Each wall of a drone's cargo cage has to be joined to the cage roof along their inner corner. From the line where the wall's inner face meets the roof's underside, the wall has 3.2 mm rivet holes 9 mm down, at the middle and 150 mm to either side; the roof has two 9 mm inward, 110 mm to either side. The adjoining walls' inner faces are 188 mm from the middle, and their own joints reach 15 mm in from them. The parcel passes 10 mm from the wall and stops 9 mm below the roof. In a parachute opening each joint carries about 150 N downward, and 160 are needed a year.

Two flat sheets that meet at a right angle call for an angle section, and stock angle needs only sawing and drilling. I use 15 × 15 × 1.5 mm in 6061-T6. The 15 mm legs leave 6 mm from each rivet's centre to the edge. The 1.5 mm thickness leaves most of the parcel's room free, even with the rivet tails.

The roof rivets pull 7.5 mm from the root of the angle. If each draws on 20 mm of the leg, 150 N gives 75 MPa, well below yield at about 276 MPa.

At 330 mm long, the rail ends 8 mm short of the adjoining joints, so the four can be fitted in any order. Three rivets hold the wall and two the roof. The rail is anodised for outdoor use.

The part in CadQuery (millimetres):

```python
"""Top rail, along x. The origin is the middle of the line where wall and roof meet; +y runs down the wall, and +z inward under the roof."""

import cadquery as cq

PANEL_T = 2
SHEET_T = 1.5
RIVET_HOLE = 3.2
CAGE_TOP = 510
RAIL_W = 15
RAIL_L = 330
TOP_RIVETS, TOP_RIVET_Z, ROOF_RIVETS, ROOF_RIVET_IN = (-150, 0, 150), 501, (-110, 110), 11

length = RAIL_L
first_holes = [(x, CAGE_TOP - TOP_RIVET_Z) for x in TOP_RIVETS]
second_holes = [(x, ROOF_RIVET_IN - PANEL_T) for x in ROOF_RIVETS]
d = RIVET_HOLE

part = (
    cq.Workplane("YZ")
    .polyline([(0, 0), (RAIL_W, 0), (RAIL_W, SHEET_T), (SHEET_T, SHEET_T), (SHEET_T, RAIL_W), (0, RAIL_W)])
    .close()
    .extrude(length / 2, both=True)
)
part = part.cut(cq.Workplane("XY").pushPoints(first_holes).circle(d / 2).extrude(SHEET_T))
part = part.cut(cq.Workplane("XZ").pushPoints(second_holes).circle(d / 2).extrude(-SHEET_T))

result = part
```
